- Drives the outermost of three nested wrist shafts in a robot from a servo motor.
- From the shoulder of the motor shaft: shaft 28 mm across and 68 mm long, 8 mm key from 6 to 46 mm, M10 thread in the end for a screw with a 38 mm washer.
- Mating gear: 74 teeth, module 2, 20°, from 50 to 70 mm. Centres 102 mm; backlash 0.08 mm, half from each gear.
- A second gear, 152 mm across, turns on the mating gear's axis from 25 to 45 mm. It comes within 26 mm of the pinion's axis.
- The tooth end turns in a cast room of 68 mm.
- Motor: 20 N m rated, 45 N m peak, reversing, 3,000 rpm. Greased.
- Yearly need: 150.

Centres of 102 mm at module 2 make 102 teeth together, so the pinion has 28 and a 60 mm tip, 4 mm clear of the cast room.

The mating gear lies at the shaft's far end, behind a neighbour of the same size. So the teeth take the last 20 mm of a 70 mm sleeve. The sleeve is 42 mm across and passes the neighbour with 5 mm to spare, leaving 3.7 mm of wall over the keyway. The hob also runs out over it.

The pinion is 2 mm longer than the shaft, so the washer presses it against the shoulder. The bore and keyway run right through, which makes broaching simple. The key bears 45 / 0.014 = 3.2 kN on 3 x 32 mm, or 33 MPa. The teeth run at 8.8 m/s under 1.6 kN at peak: case-hardened 16MnCr5, with the bore ground and the flanks ground after hardening.

The model, in CadQuery:

```python
"""End pinion. Its toothed end is at z = 0; its other end, at z = 70, meets the shoulder of the motor shaft."""

import math
import cadquery as cq

EDGE = 0.5
KEY_WIDTH, KEY_DEPTH = 8, 3.3  # DIN 6885: width, depth in hub
BACKLASH = 0.04
MODULE, COUNT, TEETH_END = 2, 28, 20
SHAFT = 28
SLEEVE = 42
SLEEVE_LENGTH = 70

pitch = MODULE * COUNT / 2
tip = MODULE * (COUNT + 2)
step = 360 / COUNT


def polar(radius, angle):
    return radius * math.cos(math.radians(angle)), radius * math.sin(math.radians(angle))


def half(r):
    """Half a tooth's angle at that radius, without backlash."""
    pressure, involute = math.radians(20), lambda a: math.tan(a) - a
    base = pitch * math.cos(pressure)
    return math.degrees(math.pi / 2 / COUNT + involute(pressure) - involute(math.acos(min(base / r, 1))))


def flank():
    """(radius, half the tooth's angle) from the root to past the tip."""
    radii = [pitch + MODULE * 2.5 * (k / 6 - 0.5) for k in range(7)]
    return [(r, half(r) - math.degrees(BACKLASH / 2 / pitch)) for r in radii]


def hobbed(part):
    """Cuts the tooth gaps, with one tooth centred on +x."""
    near = [polar(r, angle) for r, angle in flank()]
    far = [polar(r, step - angle) for r, angle in flank()]
    gap = (
        cq.Workplane("XY")
        .spline(near)
        .lineTo(*far[-1])
        .spline(far[-2::-1], includeCurrent=True)
        .close()
        .extrude(TEETH_END)
    )
    for k in range(COUNT):
        part = part.cut(gap.rotate((0, 0, 0), (0, 0, 1), k * step))
    return part


# The (r, z) corners of the outside and the bore, each free edge chamfered
blank = (
    cq.Workplane("XZ")
    .polyline([
        (tip / 2 - EDGE, 0),
        (tip / 2, EDGE),
        (tip / 2, TEETH_END - EDGE),
        (tip / 2 - EDGE, TEETH_END),
        (SLEEVE / 2, TEETH_END),
        (SLEEVE / 2, SLEEVE_LENGTH - EDGE),
        (SLEEVE / 2 - EDGE, SLEEVE_LENGTH),
        (SHAFT / 2 + EDGE, SLEEVE_LENGTH),
        (SHAFT / 2, SLEEVE_LENGTH - EDGE),
        (SHAFT / 2, EDGE),
        (SHAFT / 2 + EDGE, 0),
    ])
    .close()
    .revolve(360, (0, 0, 0), (0, 1, 0))
)

# A keyway broached on the +x side of the bore
keyway = cq.Workplane("XY").box(
    SHAFT / 2 + KEY_DEPTH, KEY_WIDTH, SLEEVE_LENGTH, centered=(False, True, False)
)

result = hobbed(blank).cut(keyway)
```
